Under the 10 mm top plate of a pallet truck's drive frame we need a stiffener between two upright frame cheeks, whose inner faces are 503 mm apart. A rider's guard arms stand on that plate, and a person leaning on the end of one arm presses the plate down with up to 8.3 kN, 54 mm off the middle of the span. The stiffener starts flush with the cheeks' rear edges and has 15 mm of room from there forwards; a 2 mm hex key must reach a grub screw through it from behind, on the centre line, 28 mm below the plate. It's indoors, and we build 300 trucks a year.

Treated as a simple beam that gets no help from the plate, the rib sees 8.3 kN x 197.5 x 305.5/503 mm = 996 Nm. A flat plate on edge, 10 mm thick and 50 deep, has a section modulus of 4,170 mm³, so the stress is 239 MPa. S355 bears that with a factor of 1.5; S235 would yield, and so would a rib of S355 only 40 mm deep, at 373 MPa.

It is laser cut to 503 mm, the full gap, so that both ends and the top edge can be welded. The key's hole is 12 mm wide. It lies only 3 mm from mid-depth, where bending stress is near zero, so it costs almost no strength.

The model, in OpenSCAD:

```openscad
// Top rib, in the truck's coordinates: x runs forwards, y = 0 is the centre line and z = 0 the floor.
// The cheeks' rear edges lie at x = -485, the plate's underside at z = 845.

$fn = 96;

LINK_Y = 280;
LUG_T = 15;
LUG_GAP = 27;
TOP_Z = 845;
TOP_T = 10;
CHEEK_REAR = -485;
PANEL_Y = LINK_Y - LUG_GAP / 2;
RIB_H = 50;

HUB_L = 30;
HUB_SCREW_Z = 4;

half = PANEL_Y - LUG_T;

translate([CHEEK_REAR, 0, 0])
    rotate([90, 0, 90])
        linear_extrude(height = TOP_T)
            difference() {
                translate([-half, TOP_Z - RIB_H])
                    square([2 * half, RIB_H]);
                translate([0, TOP_Z - 2 - HUB_L + HUB_SCREW_Z])
                    circle(d = 12);  // for the hex key to the grub screw
            }
```
